Design the rear part of a drone camera's tilting housing, which also ends the tilt travel. Datum: the tilt axis, with x to the aircraft's left from the middle, y rearward, z up; the joint to the front part is at y 0.

- The front part is 25.2 wide and 17.6 high with 3.4 corners. It has screw holes at x 3, z ±5.8 for 1.4 x 5 screws.
- On the axis lie a gear motor 6 across from x -9 to 9, 6.4 square over its last 5.4, and a potentiometer 2.2 thick beyond it.
- Bearings of 7.25 bore start at x ±12.9 and end at ±14.6. The shaft leaves on the left, five thin cores on the right.
- The left bearing has a pocket of 5.7 radius with two stop faces: 0.8 below the axis for level, 0.8 ahead of it for straight down.
- A ribbon 6.6 wide leaves rearward at x -5.6, z -3.8, and loops before a wall at y 18.5.
- Stall torque: 25 mN m.
- Yearly need: 100,000.

The stop decides one detail, the ribbon and screws the rest. A lug 1.6 mm thick points rearward beside the left trunnion and reaches 5.2 mm from the axis. Level, it lies on the lower stop face; after a quarter turn it meets the other. At stall its tip takes 25 / 5.2 = 4.8 N. Its root, 1.7 mm lower, stands 1.3 mm out from the housing's flank and is 1.6 mm thick. Without the flank's help it sees about 15 MPa, which ABS bears.

The part is an ABS moulding with 1.1 mm walls, open at the joint, and half of each trunnion is formed there. It is 9.4 mm deep with its rear edges rounded by 3, so a loop of ribbon has room before the wall. The ribbon passes a slot of 7.6 x 1.2 mm.

Screw wells 3.3 mm wide reach down to 1.4 mm from the joint, so a 5 mm screw enters the front part by 3.6. Cross ribs close the motor's cradle, and a channel behind the gear head lets the potentiometer's leads past.

CAD program (FreeCAD, mm):

```python
"""Camera back."""

import math
import FreeCAD as App
import Part
from FreeCAD import Vector

SMALL_WALL = 1.1
DRAFT = 1
PIN_DRAFT = 0.6  # on bosses and cored holes
GAP = 0.1  # between pieces that are fixed to each other
SMALL_SCREW = 1.4
CAM_X, CAM_Z, CAM_FACE, CAM_BACK, CAM_R = 12.6, 8.8, 9.6, 9.4, 3.4  # about the tilt axis
LENS_X = -5.6
CAM_SCREWS = [(3, 5.8), (3, -5.8)]  # x, z
RIBBON_W = 6.6
RIBBON_Z = -3.8
TRUNNION_D, TRUNNION_END = 7, 14.3
TILT_LUG_R = 5.2
TILT_LUG_T = 1.6
GEAR_MOTOR_D = 6
GEAR_HEAD_L = 5.4
TILT_SHAFT = 2
GEAR_HEAD_W = 6.4
SENSOR_T = 2.2
X, Y = Vector(1, 0, 0), Vector(0, 1, 0)


def tan(degrees):
    return math.tan(math.radians(degrees))


def rect(x0, x1, z0, z1, y, r=0):
    """A closed rectangular wire at y, with its corners rounded by r."""
    if not r:
        return Part.makePolygon([Vector(x0, y, z0), Vector(x1, y, z0), Vector(x1, y, z1), Vector(x0, y, z1), Vector(x0, y, z0)])
    k = r * (1 - math.sqrt(0.5))
    p = [
        Vector(x0, y, z0 + r), Vector(x0 + k, y, z0 + k), Vector(x0 + r, y, z0),
        Vector(x1 - r, y, z0), Vector(x1 - k, y, z0 + k), Vector(x1, y, z0 + r),
        Vector(x1, y, z1 - r), Vector(x1 - k, y, z1 - k), Vector(x1 - r, y, z1),
        Vector(x0 + r, y, z1), Vector(x0 + k, y, z1 - k), Vector(x0, y, z1 - r),
    ]
    edges = []
    for i in range(0, 12, 3):
        edges.append(Part.Arc(p[i], p[i + 1], p[i + 2]).toShape())
        edges.append(Part.LineSegment(p[i + 2], p[(i + 3) % 12]).toShape())
    return Part.Wire(edges)


def prism(x0, x1, z0, z1, y0, y1, r=0, draft=DRAFT, edge=0):
    """The rectangle at y0, drawn to y1 with draft; edge rounds its far end."""
    by = (y1 - y0) * tan(draft)
    far = rect(x0 + by, x1 - by, z0 + by, z1 - by, y1, r - by if r else 0)
    solid = Part.makeLoft([rect(x0, x1, z0, z1, y0, r), far], True, True)
    if edge:
        solid = solid.makeFillet(edge, [e for e in solid.Edges if all(abs(v.Y - y1) < 1e-4 for v in e.Vertexes)])
    return solid


def post(at, d, y0, y1):
    """A round boss of diameter d at y0, widening with draft toward y1."""
    return Part.makeCone(d / 2, d / 2 + (y1 - y0) * tan(PIN_DRAFT), y1 - y0, Vector(at[0], y0, at[1]), Y)


def well(at, screw, mouth, seat, end, d):
    """A screw's counterbore from its mouth to the head's seat, and its free hole on to the end."""
    bore = Part.makeCone(d / 2, d / 2 + (mouth - seat) * tan(PIN_DRAFT), mouth - seat, Vector(at[0], seat, at[1]), Y)
    return bore.fuse(Part.makeCylinder(screw / 2 + 0.15, mouth - end, Vector(at[0], end, at[1]), Y))


GEAR_HEAD_X = CAM_X - SMALL_WALL - SENSOR_T - 0.3  # the gear motor's front face


def camera_half(wall=0):
    """The back of the housing; with a wall, its room."""
    x, z = CAM_X - wall, CAM_Z - wall
    return prism(-x, x, -z, z, 0, CAM_BACK - wall, CAM_R - wall, edge=3 - wall)


def camera_fittings():
    """Trunnions, and the cradles of the gear motor and its potentiometer."""
    r, start, lead = TRUNNION_D / 2, CAM_X - 0.6, 0.3
    trunnion = Part.makeCylinder(r, TRUNNION_END - lead - start, Vector(start, 0, 0), X)
    trunnion = trunnion.fuse(Part.makeCone(r, r - lead, lead, Vector(TRUNNION_END - lead, 0, 0), X))
    trunnion = trunnion.common(Part.makeBox(20, 20, 40, Vector(0, 0, -20)))
    room = camera_half(0.9)
    cradles = []
    for x in (GEAR_HEAD_X - GEAR_HEAD_L - 0.6, GEAR_HEAD_X - 1.5, GEAR_HEAD_X + 0.8):
        rib = prism(x - 1.05 / 2, x + 1.05 / 2, -CAM_Z, CAM_Z, 0, CAM_FACE, draft=-0.5)
        cradles.append(rib.common(room))
    return [trunnion, trunnion.mirror(Vector(0, 0, 0), X), *cradles]


def camera_bores():
    half = (GEAR_HEAD_W + GAP) / 2
    start = GEAR_HEAD_X - GEAR_HEAD_L
    keyed = [(half, -half), (half, half), (0, half + 0.04), (-half, half), (-half, -half), (0, -half - 0.04), (half, -half)]
    head = Part.Face(Part.makePolygon([Vector(start, y, z) for y, z in keyed]))
    return [
        Part.makeCylinder((GEAR_MOTOR_D + GAP) / 2, GEAR_HEAD_X, Vector(-1, 0, 0), X),
        head.extrude(Vector(GEAR_HEAD_L + SENSOR_T + GAP, 0, 0)),
        prism(0, GEAR_HEAD_X + SENSOR_T, -1.3, 1.3, 0, half + 3.2),  # the potentiometer's leads pass behind the motor
        Part.makeCylinder((TILT_SHAFT + 1) / 2, TRUNNION_END + 1 - GEAR_HEAD_X, Vector(GEAR_HEAD_X, 0, 0), X),
        Part.makeCylinder((TRUNNION_D - 2.2) / 2, TRUNNION_END + 3 - CAM_X, Vector(-CAM_X + 2, 0, 0), -X),  # the leads' way
    ]


def camera_wells():
    return [well(at, SMALL_SCREW, CAM_BACK + 1, SMALL_WALL + 0.3, -1, 3.3) for at in CAM_SCREWS]


def ribbon_slot():
    """The ribbon's way."""
    r = 0.6
    a = (RIBBON_W + 1) / 2 - r

    def at(x, z):
        return Vector(LENS_X + x, CAM_BACK, RIBBON_Z + z)

    slot = Part.Wire([
        Part.LineSegment(at(-a, -r), at(a, -r)).toShape(),
        Part.Arc(at(a, -r), at(a + r, 0), at(a, r)).toShape(),
        Part.LineSegment(at(a, r), at(-a, r)).toShape(),
        Part.Arc(at(-a, r), at(-a - r, 0), at(-a, -r)).toShape(),
    ])
    return Part.Face(slot).extrude(Vector(0, -SMALL_WALL - GAP, 0))


def make_camera_back():
    room = camera_half(SMALL_WALL).cut([post(at, 5.3, 0, CAM_BACK) for at in CAM_SCREWS])
    back = camera_half().cut(room).removeSplitter()
    lug = prism(CAM_X - 0.5, TRUNNION_END - 0.4, -TILT_LUG_T / 2, TILT_LUG_T / 2, TRUNNION_D / 2 - 0.7, TILT_LUG_R, draft=0.5)
    back = back.fuse([*camera_fittings(), lug]).removeSplitter()
    back = back.cut([*camera_bores(), *camera_wells()]).removeSplitter()
    return back.cut(ribbon_slot()).removeSplitter()


result = make_camera_back()
Part.show(result)
```
